Both legs of a walking toy are driven from this shaft, which crosses the motor case and takes its torque from a spring-driven wheel. Distances in mm run along its axis from the case's mid-plane. The driving wheel has 40 teeth of module 0.4 at a centre distance of 10, from z −2.6 to −0.7; a 9-tooth pinion, 9.0 away on another axis, must be driven four times as fast, within z −4.2 to −1.8. The case has 3.3 holes from ±4.4 to ±5.5, and a partition from z −0.3 to 0.7 has a 3.6 hole. On each end, from ±5.6 to ±8.6, sits an eccentric with a D-shaped bore of 3.11 ± 0.035, flat 0.955 from the axis; the two must stand half a turn apart. A pulled foot loads one end with 70 N at z ±6.6. It turns at up to 120 rpm, greased; 200,000 a year.

If gear and shaft were separate, their joint would carry the torque for both legs. I mould them as one piece in acetal: a 10-tooth pinion for the 40-tooth wheel and a 36-tooth wheel for the 9-tooth pinion.

The shaft is 3.2 mm, about the most that fits within the pinion's 3.3 mm root circle, so it can be drawn from the mould past the teeth. Each end has a flat 1.0 mm from the axis, facing opposite ways; this sets the half turn and lets one eccentric serve both ends. The flat's step stops the eccentric at z ±5.6, 0.1 mm clear of the case.

With 70 N acting 1 mm beyond the step, the flatted section (2.3 mm³) sees 30 MPa. In the middle of the bearing, 1.65 mm from the load, the round shaft (3.2 mm³) sees 36 MPa.

The 36-tooth wheel lies at z −4.2 to −3.1, 0.5 mm below the driving wheel. A 4 mm hub under it runs against the case floor and keeps the teeth off.

CAD program (CadQuery, mm):

```python
"""Output gear. One with the cam shaft. The flats on its ends face opposite ways, and each cam stops on the step of its flat."""

import math
import cadquery as cq

rib_draft = 0.5
leg_x = 5.6
leg_t = 2
leg_play = 0.1
flange_t = 0.9
lead_in = 0.3
module, pressure_angle, backlash = 0.4, 20, 0.06
wheel_form, pinion_form = (-0.45, 1.15, 1.15), (0.5, 0.8, 1.35)
output_teeth = (10, 36)
output_angle = 65
middle_angle = 135
face = 1.1
drive_face = 1.9
gear_gap = 0.2
wheel_gap = 0.5
end_play = 0.1
cam_shaft_d, key_flat = 3.2, 1  # each end has a flat, so far from the axis
hub_d = 4
case_w = 11
case_wall = 1.1


def polar(r, angle):
    return (r * math.cos(math.radians(angle)), r * math.sin(math.radians(angle)))


def slope(angle):
    return math.tan(math.radians(angle))


gear_floor, spring_floor = -case_w / 2 + case_wall, case_w / 2 - case_wall
low_z = gear_floor + gear_gap  # underside of the 36-tooth wheel
mid_z = low_z + face + wheel_gap  # of the drive wheel
gears_top = mid_z + drive_face
pinion_top = gears_top + end_play
cam_x = case_w / 2 + end_play
cam_t = leg_x + leg_t + leg_play - cam_x
cam_shaft_end = cam_x + cam_t + flange_t


def teeth(count, z0, z1, toward):
    """Involute teeth from z0 to z1. A wheel has a tooth toward its pinion, a pinion a gap toward its wheel."""
    pinion = count < 17
    (x, addendum, dedendum), alpha = pinion_form if pinion else wheel_form, math.radians(pressure_angle)
    pitch_r = module * count / 2
    base_r, root_r, tip_r = pitch_r * math.cos(alpha), pitch_r + module * (x - dedendum), pitch_r + module * (x + addendum)
    thick = module * (math.pi / 2 + 2 * x * math.tan(alpha)) - backlash / 2

    def half_angle(r):
        roll = math.acos(min(base_r / r, 1))
        return math.degrees(thick / (2 * pitch_r) + math.tan(alpha) - alpha - math.tan(roll) + roll)

    foot_r = max(base_r, root_r + module / 4)
    radii = [foot_r + (tip_r - foot_r) * t for t in (0, 0.1, 0.3, 0.6, 1)]
    outline = cq.Workplane("XY", origin=(0, 0, z0))
    for k in range(count):
        at = toward + (k + pinion / 2) * 360 / count
        outline = (
            outline.spline([polar(r, at - half_angle(r)) for r in radii])
            .threePointArc(polar(tip_r, at), polar(tip_r, at + half_angle(tip_r)))
            .spline([polar(r, at + half_angle(r)) for r in reversed(radii)])
            .threePointArc(polar(root_r, at + 180 / count), polar(foot_r, at + 360 / count - half_angle(foot_r)))
        )
    return outline.close().extrude(z1 - z0)


def spindle(d, z0, z1, tip=0):
    """A round length on the Z axis, with a lead-in on both ends if tip is given."""
    round_bar = cq.Workplane("XY", origin=(0, 0, z0)).circle(d / 2).extrude(z1 - z0)
    return round_bar.edges("%CIRCLE").chamfer(tip) if tip else round_bar


gear = (
    teeth(output_teeth[1], low_z, low_z + face, middle_angle)
    .union(teeth(output_teeth[0], low_z + face, pinion_top, output_angle + 180))
    .union(spindle(hub_d, gear_floor + end_play, low_z))
    .union(spindle(cam_shaft_d, -cam_shaft_end, cam_shaft_end, lead_in))
)
cone_h = spring_floor - pinion_top
gear = gear.union(
    cq.Workplane(obj=cq.Solid.makeCone(
        cam_shaft_d / 2 + cone_h * slope(rib_draft), cam_shaft_d / 2, cone_h, pnt=cq.Vector(0, 0, pinion_top)
    ))
)
for side in (1, -1):
    flat_at = (0, -side * (key_flat + hub_d / 2), side * (cam_x + case_w / 2))
    gear = gear.cut(cq.Workplane("XY", origin=flat_at).box(hub_d, hub_d, case_w))

result = gear
```
